Between a motor shaft and its encoder we need a floating middle piece that passes on the angle without backlash, while the two axes may be slightly offset. It turns at up to 3,000 r/min, near 100 °C and without grease; the torque is the drag of two small bearings and, when the motor speeds up at full torque, up to 0.05 N m to spin up the encoder's spindle.

Two hubs, 26 across with 12 mm bores, face each other 3.8 apart. Each has a slot across its face, 4.5 deep, and the two slots cross at 90°. One half of each slot is 6 wide and the other half 4, so there is only one way together. The outer 2.8 of the depth opens as a funnel at 30° a side. The encoder is pushed on blind, along the axis. Yearly need: 3,000.

Backlash would appear directly as a position error, so the tongues have to be tight in their slots and yet slide. Solid tongues can't do both over a moulding's tolerance. I split each into four thin lips, 0.9 thick and 5 wide at the root, set 0.08 wider in all than the slot. Each lip bends by 0.04 at its tip. With the plate pushed against one hub, 2.8 mm is left there from plate to first contact, and the strain is 1.5 × 0.9 × 0.04 / 2.8² = 0.7 %, which glass-filled PPS stands because the lip's root is rounded. On the other side contact is then 3.6 mm from the plate, where the lip's draft leaves 0.04 - 0.8 × tan 0.5° = 0.033 of bend. With a modulus of some 7,000 N/mm² when hot, a lip there still presses with 3 × 7,000 × 0.3 × 0.033 / 3.6³ = 4.5 N. Four lips, 9.5 from the axis, stay in touch up to 4 × 4.5 × 9.5 = 171 N mm, or 0.17 N m, against the 0.05 needed.

A PPS grade with PTFE slides dry and keeps its spring in the heat. It is moulded in one piece, parted at a face of the plate. Straight lips, 4.4 high, would drag in the mould, so they have 0.5° of draft a side, with their spans held at 2.8 from the plate, where they first touch the slot. In a sharp corner at the root the strain would more than double, to some 1.5 %, where such a grade breaks. Each lip therefore has a radius of 0.4 round its root, for which the funnel has room, and the strain peaks at about 0.8 %. The lip's upright edges are rounded by 0.2, so that this radius runs round without a break.

The plate is 26 across and 3 thick, which leaves 0.4 of float on either side. The tongues are 4.4 high, so they never touch the slot's floor. At 2.8 from the plate, one pair of lips on each side spans 6.08 and the other 4.08, to match the unequal halves.

The part in FreeCAD (millimetres):

```python
"""Oldham disc. Each tongue is four lips whose tips are sprung in their slot (0.8 % strain at most), so the encoder follows without backlash."""

import math

import FreeCAD as App
import Part
from FreeCAD import Vector

COUPLING_D = 26
SLOT_WIDTHS = (6, 4)
TONGUE_H, TONGUE_PRESS, LIP_R, LIP_W, LIP_T = 4.4, 0.08, 9.5, 5, 0.9
LIP_DRAFT, LIP_FLARE = 0.5, 0.049  # the draft adds this flare to a tongue's span between its first contact, 2.8 from the plate, and its root
LIP_ROOT, LIP_EDGE = 0.4, 0.2  # radii round a lip's root and on its upright edges
OLDHAM_T = 3
OLDHAM_BORE = 12


def lip_outline(z):
    """The lip's rounded rectangle at height z, drawn in by the draft."""
    x, y = LIP_W / 2 - LIP_EDGE, LIP_T / 2 - LIP_EDGE
    r = LIP_EDGE - z * math.tan(math.radians(LIP_DRAFT))
    up = Vector(0, 0, 1)
    return Part.Wire([
        Part.makeCircle(r, Vector(x, y, z), up, 0, 90),
        Part.makeLine(Vector(x, y + r, z), Vector(-x, y + r, z)),
        Part.makeCircle(r, Vector(-x, y, z), up, 90, 180),
        Part.makeLine(Vector(-x - r, y, z), Vector(-x - r, -y, z)),
        Part.makeCircle(r, Vector(-x, -y, z), up, 180, 270),
        Part.makeLine(Vector(-x, -y - r, z), Vector(x, -y - r, z)),
        Part.makeCircle(r, Vector(x, -y, z), up, 270, 360),
        Part.makeLine(Vector(x + r, -y, z), Vector(x + r, y, z)),
    ])


lip = Part.makeLoft([lip_outline(0), lip_outline(TONGUE_H)], True, True)

disc = Part.makeCylinder(COUPLING_D / 2, OLDHAM_T)
disc = disc.cut(Part.makeCylinder(OLDHAM_BORE / 2, OLDHAM_T))

lips = []
for face in (
    App.Placement(Vector(0, 0, 0), App.Rotation(Vector(1, 0, 0), 180)),
    App.Placement(Vector(0, 0, OLDHAM_T), App.Rotation(Vector(0, 0, 1), 90)),
):
    for width, way in zip(SLOT_WIDTHS, (1, -1)):
        for side in (1, -1):
            spot = Vector(way * LIP_R, side * (width + TONGUE_PRESS + LIP_FLARE - LIP_T) / 2, 0)
            lips.append(lip.transformed((face * App.Placement(spot, App.Rotation())).toMatrix()))
disc = disc.multiFuse(lips)

# the short edges in the plate's two faces are the lips' roots
roots = [
    e for e in disc.Edges
    if e.Length < LIP_W and min(abs(e.CenterOfMass.z), abs(e.CenterOfMass.z - OLDHAM_T)) < 0.001
]
disc = disc.makeFillet(LIP_ROOT, roots)

result = disc
Part.show(result)
```
